The last link on a long finger turns an elastic cord's pull into a lift under the fingertip. It serves three fingers of a hand orthosis, so 300 a year.

Datum: the end joint's axis, x toward the tip. The fingertip is 19 mm wide at the joint, reaches 10 above the axis and 7 below, and ends near x 25.

The link turns between two eyes with inner faces 25.1 mm apart, which leave room for lobes 7.2 across. Pins with 3.6 mm journals and 4.6 mm coned feet come in from the finger's side and must not touch skin. Travel is 75 degrees from straight; the link behind is cut back for half of it and has a flat face at x 0 above the axis to stop against.

The flat cord, 5.5 by 1.1 mm, arrives 14 above the axis. It ends in a 7 mm knot that this link must hold at 15 N. Skin contact lasts half an hour at a time.

Under the finger, the pull has to reach the skin over as large an area as possible. A band runs to x 13, and from it a dished saddle about 15 mm wide goes on to x 21. From the joint to there the underside rises about 3 mm, as the fingertip does.

On top is a short hood. Its front slopes from x 3.5 at the crown to 15.5 low down, so the end of the finger stays open. The cord's tunnel, 8 mm wide at its floor and 2.2 high, comes out on that slope. The 7 mm knot cannot pass it and bears on the hood.

The lobes are 6.6 mm across, bored 3.9 for the journals and countersunk for the pins' feet. Above the axis the flat rear face stops the joint when straight. Below it, a cut of 37.5 degrees gives the other half of the bend.

It is PA12, printed in nylon powder on its side, which keeps the pivot holes round and leaves no supports in the tunnel.

The part in build123d (millimetres):

```python
"""Large tip link."""

from math import copysign, cos, radians, sin, tan
from typing import NamedTuple
from build123d import *

RIB = 1.1
WALL = 2
CROWN_FLAT, FLANK = 6, 50               # every arch has a flat top and two sloping flanks
SHOULDER_RADIUS = 5
BELLY_RADIUS, BORE_RADIUS = 7.5, 4      # under the digit, and inside the arches
DISH_RADIUS = 9                         # under a fingertip
ROOF, TUNNEL, FLOOR = 1.4, 2.2, 1.6     # heights from the crown down through the cord's tunnel
TUNNEL_WIDTH, TUNNEL_WALL = 8, 1.2
TUNNEL_CORNER, CORD_PLAY = 0.5, 0.2
CORD_RADIUS, CORD_WRAP = 3, 48          # a tunnel's floor rolls off at each end, through half of the hand's sharpest bend, 95 degrees; this link's sloping front cuts the front end away
CORD_MOUTH = 0.4                        # and the mouth is rounded all round
EDGE = 0.35                             # chamfer round the arches' ends and the eyes
MOUTH = 0.3                             # both ends of a bore are rounded for the skin
CREASE, CREASE_LAND = 1.5, 1.8          # each band stays this far from the skin's fold under a bent joint; the stops beside it
HOOD, POINT_HEIGHT = 3.5, 3             # a tip link's length at the crown, and the height of its points
SADDLE_FLARE, SADDLE_ROOT = 1, 1.2      # a saddle widens toward its band, and blends into it
END_BEND = 75                           # range of a finger's end joint
EYE_THICK, EYE_BORE, SIDE_GAP = 1.7, 3.1, 0.3
RECESS = 5.6
PIN_HEAD_HIGH = 0.6
CHEEK, CHEEK_BORE, CHEEK_SINK = 6.6, 3.9, 5.3       # the lobe that lies inside an eye


class Ring(NamedTuple):
    """The section of a digit's links, and the sizes that go with it."""
    width: float
    crown: float                        # pivot to the flat top
    under: float                        # pivot to the outside of the band under the digit
    scoop: float                        # pivot to the bottom of the windows
    arch: float                         # length of an arch at a joint
    eye: float                          # across the eyes of its pivots
    point: float                        # pivot to the points of the tip link
    band: float                         # pivot to the front of the tip link's band
    saddle: tuple                       # the tongue that runs on under the fingertip: reach from the pivot, width and rise
    web: float = 8                      # not used in this link
    side: float = WALL                  # side walls and cheeks

    @property
    def cord(self):
        """Height of the cord in its tunnel: its lever about the pivot."""
        return self.crown - ROOF - TUNNEL + CORD_PLAY + RIB / 2

    @property
    def journal(self):
        """Length of a pivot pin from its foot to its shoulder."""
        return self.side + SIDE_GAP


LARGE = Ring(width=24.5, crown=17, under=10, scoop=3, arch=6.5, eye=9.5, point=15.5, band=13, saddle=(21, 15, 3.5))
STANDING = (Align.CENTER, Align.CENTER, Align.MIN)


def rounded(corners):
    """A polygon from (x, y, radius) corners."""
    with BuildSketch() as shape:
        Polygon(*[corner[:2] for corner in corners], align=None)
        for x, y, radius in corners:
            if radius:
                fillet(shape.vertices().sort_by_distance((x, y, 0))[0], radius)
    return shape.sketch


def symmetric(corners):
    """A polygon from the corners of its right half, listed upward."""
    return rounded(corners + [(-x, y, radius) for x, y, radius in reversed(corners)])


def flank_at(depth, wall):
    """Half the width, at a depth under the crown, of what lies a wall's thickness inside the flanks."""
    return CROWN_FLAT / 2 + depth / tan(radians(FLANK)) - wall / sin(radians(FLANK))


def ring_section(ring, rise=0):
    """The gabled outside of a link. Toward a fingertip its underside rises, and is dished."""
    half, belly = ring.width / 2, DISH_RADIUS if rise else BELLY_RADIUS
    shoulder = ring.crown - (half - CROWN_FLAT / 2) * tan(radians(FLANK))
    return symmetric([(half, rise - ring.under, belly), (half, shoulder, SHOULDER_RADIUS), (CROWN_FLAT / 2, ring.crown, 0)])


def bore_section(ring, rise=0):
    """The room for the digit."""
    half, deck, belly = ring.width / 2 - ring.side, ROOF + TUNNEL + FLOOR, DISH_RADIUS if rise else BELLY_RADIUS
    knee = ring.crown - deck - (half - flank_at(deck, WALL)) * tan(radians(FLANK))
    return symmetric([(half, rise + WALL - ring.under, belly - WALL), (half, knee, BORE_RADIUS), (flank_at(deck, WALL), ring.crown - deck, BORE_RADIUS)])


def tunnel(ring, rear, front):
    """The cord's way through an arch. Its floor is a hump, on which the cord of a bent digit meets no edge."""
    floor, half = ring.crown - ROOF - TUNNEL, TUNNEL_WIDTH / 2
    run, past = CORD_RADIUS * sin(radians(CORD_WRAP)), CORD_MOUTH
    knee = ring.crown - ROOF - (half - flank_at(ROOF, TUNNEL_WALL)) * tan(radians(FLANK))
    with BuildPart() as way:
        with BuildSketch(Plane.YZ.offset(rear - past)):
            add(symmetric([(half, floor - FLOOR, 0), (half, knee, 2 * TUNNEL_CORNER), (flank_at(ROOF, TUNNEL_WALL), ring.crown - ROOF, 2 * TUNNEL_CORNER)]))
        extrude(amount=front - rear + 2 * past)
        with BuildSketch(Plane.XZ):
            with Locations(((rear + front) / 2, floor - CORD_RADIUS)):
                SlotCenterToCenter(front - rear - 2 * run, 2 * CORD_RADIUS)
        extrude(amount=TUNNEL_WIDTH, both=True, mode=Mode.SUBTRACT)
    return way.part


def pivot_planes(ring, x, out=0):
    """Both sides of a pivot, facing outward, by out beyond the link's walls."""
    return [Plane((x, side * (ring.width / 2 + out), 0), x_dir=(1, 0, 0), z_dir=(0, side, 0)) for side in (1, -1)]


def eye(ring):
    with BuildPart() as disc:
        Cylinder(ring.eye / 2, EYE_THICK, align=STANDING)
        chamfer(disc.edges().filter_by(GeomType.CIRCLE), EDGE)
    return disc.part


def crease(ring, x, angle):
    """A shallow scallop in the face that runs down from the pivot at x, at an angle toward the fingertip."""
    half_chord = ring.width / 2 - WALL - CREASE_LAND
    radius = (half_chord ** 2 + CREASE ** 2) / (2 * CREASE)
    with BuildPart() as scallop:
        with BuildSketch(Plane((x, 0, 0), x_dir=(0, 1, 0), z_dir=(sin(radians(angle)), 0, -cos(radians(angle))))):
            with Locations((0, copysign(radius - CREASE, -angle))):
                Circle(radius)
        extrude(amount=2 * ring.under)
    return scallop.part


def lengthwise(section, ring, rear, front, rise):
    """A prism of a link's outside or bore, or a taper if its underside rises."""
    with BuildPart() as bar:
        with BuildSketch(Plane.YZ.offset(rear)):
            add(section(ring))
        if rise:
            with BuildSketch(Plane.YZ.offset(front)):
                add(section(ring, rise))
            loft(ruled=True)
        else:
            extrude(amount=front - rear)
    return bar.part


def link(ring, side_view, arches, creases, window=None, saddle=None, cheeks_at=None, eyes_at=None):
    """A length of the ring's section, cut to its side view, with a tunnel in each arch, cheeks behind and eyes in front."""
    span = side_view.bounding_box()
    rear, front, rise = span.min.X, ring.saddle[0] + WALL if saddle else span.max.X, ring.saddle[2] if saddle else 0
    outside, bore = lengthwise(ring_section, ring, rear, front, rise), lengthwise(bore_section, ring, rear - WALL, front + WALL, rise)
    disc, scallops, tunnels = eye(ring), [crease(ring, x, angle) for x, angle in creases], [tunnel(ring, *arch) for arch in arches]
    with BuildPart() as outline:
        with BuildSketch(Plane.XZ):
            add(side_view)
        extrude(amount=ring.width, both=True)
        if saddle:
            with BuildSketch(Plane.XY.offset(-ring.under)):
                add(saddle)
            extrude(amount=ring.under, dir=(ring.point - ring.band, 0, POINT_HEIGHT + ring.under))
    with BuildPart() as part:
        add(outside)
        chamfer([edge for end in part.faces().filter_by(Plane.YZ) for edge in end.edges()], EDGE)
        if eyes_at is not None:                                     # the eyes' roots
            with Locations(*pivot_planes(ring, eyes_at, -ring.side / 2)):
                Cylinder(ring.eye / 2, ring.side / 2 + SIDE_GAP + EDGE, align=STANDING)
        add(outline.part, mode=Mode.INTERSECT)
        add(scallops, mode=Mode.SUBTRACT)
        add(bore, mode=Mode.SUBTRACT)
        fillet(part.edges(Select.NEW), MOUTH)
        if window:
            with BuildSketch(Plane.XZ):
                add(window)
            extrude(amount=ring.width, both=True, mode=Mode.SUBTRACT)
        add(tunnels, mode=Mode.SUBTRACT)
        fillet(part.edges(Select.NEW), CORD_MOUTH)
        if eyes_at is not None:
            with Locations(*pivot_planes(ring, eyes_at, -2 * ring.side)):    # room for the next link's cheeks
                Cylinder(CHEEK / 2 + SIDE_GAP, 2 * ring.side + SIDE_GAP, align=STANDING, mode=Mode.SUBTRACT)
            with Locations(*pivot_planes(ring, eyes_at, SIDE_GAP)):
                add(disc)
            with Locations(*pivot_planes(ring, eyes_at, SIDE_GAP + EYE_THICK)):
                CounterBoreHole(EYE_BORE / 2, RECESS / 2, PIN_HEAD_HIGH, EYE_THICK)
        if cheeks_at is not None:
            with BuildSketch(*pivot_planes(ring, cheeks_at)):
                Circle(CHEEK / 2)
            extrude(amount=-ring.side)
            with Locations(*[plane.reverse() for plane in pivot_planes(ring, cheeks_at, -ring.side)]):
                CounterSinkHole(CHEEK_BORE / 2, CHEEK_SINK / 2, ring.side, counter_sink_angle=90)
    return part.part


def relief(ring, angle):
    """How far the underside is cut back from a pivot. The arches meet when the digit is straight, these cuts' sides at full bend."""
    return ring.under * tan(radians(angle))


def hood_slope(ring):
    """How far a tip link's front runs forward for each millimetre down."""
    return (ring.point - HOOD) / (ring.crown - POINT_HEIGHT)


ring = LARGE
cut_back = END_BEND / 2

top, (reach, width, rise) = ring.crown + 1, ring.saddle
side_view = rounded([(0, top, 0), (0, 0, 0), (relief(ring, cut_back), -ring.under, 0), (ring.band, -ring.under, 0),
                     (ring.point, POINT_HEIGHT, 1), (HOOD - hood_slope(ring), top, 0)])
tip = reach - (ring.point - ring.band) * (WALL + rise) / (POINT_HEIGHT + ring.under)
half = [(ring.band - 1, -ring.width, 0), (ring.band, -ring.width, 0), (ring.band, -width / 2 - SADDLE_FLARE, SADDLE_ROOT),
        (tip, SADDLE_FLARE - width / 2, width / 2 - SADDLE_FLARE)]
saddle = rounded(half + [(x, -y, radius) for x, y, radius in reversed(half)])

result = link(ring, side_view, [(0, ring.point)], [(0, cut_back)], saddle=saddle, cheeks_at=0)
```
